Customers want to hang small things of their own at the front of our spraying quadcopter: a lamp, a tag, a sensor. Please design the piece that holds them, one on each side, 600 a year.

It goes against the flat aft face of the frame's front corner joint and shares two M6 bolts that are already there, side by side, 20 mm apart. They are 45 mm long, and their thread lies in the joint's far wall, from 33.6 to 41 mm behind that face. Take the centre of the inboard bolt as datum. The accessory fixes by one small screw 126 mm straight below it, clear of the frame. It weighs up to 0.5 kg, and a hard landing triples that, in any direction. Spray chemicals and a daily hose-down reach it.

A flat plate does this without a bend. I cut it by laser from 5 mm 5052-H32, which stands the wet well, and anodise it.

The top is 36 mm wide, to take both bolts in 6.6 mm holes, so the plate can't swing. With 5 mm of plate under their heads, the 45 mm bolts still reach 6.4 mm into the joint's thread. Don't fit the 40 mm bolts of the rest of the joint here: they would reach only 1.4 mm. Below the two holes the plate narrows by a slanted edge to a 16 mm strip. The worst pull is fore and aft: 15 N x 126 mm = 1.9 N m at the bolts. Across the two holes the section modulus is 95 mm³, which gives 20 MPa.

The thickness also serves the tip, where an M4 thread runs straight through the plate with seven turns, so the accessory needs no nut. Corners are rounded to 3 mm. There is also a 10 mm hole in the wide part.

The model, in CadQuery:

```python
"""Hanger. A flat plate for accessories, on two bolts of the frame's front corner joint; the inboard bolt is the origin, and y points up."""

import cadquery as cq

CLEAR = {3: 3.4, 4: 4.5, 5: 5.5, 6: 6.6, 8: 9, 10: 10.5}
FORK_BOLTS = [(along, z) for along in (12, 32) for z in (-38, 38)]
HANGER_T, HANGER_W, HANGER_L = 5, 16, 137

HANGER_SPAN = FORK_BOLTS[2][0] - FORK_BOLTS[0][0]

w = HANGER_W / 2
hanger = (
    cq.Workplane("XY")
    .polyline([(-w, 9), (-w, -HANGER_L), (w, -HANGER_L), (w, -78), (HANGER_SPAN + w, -56), (HANGER_SPAN + w, 9)])
    .close()
    .extrude(HANGER_T)
    .edges("|Z")
    .fillet(3)
    .faces(">Z")
    .workplane(origin=(0, 0, 0))
    .pushPoints([(0, 0), (HANGER_SPAN, 0)])
    .hole(CLEAR[6])
    .pushPoints([(12, -52)])
    .hole(10)
    .pushPoints([(0, 11 - HANGER_L)])
    .hole(4)  # Threads stand at their major diameter
)

result = hanger
```
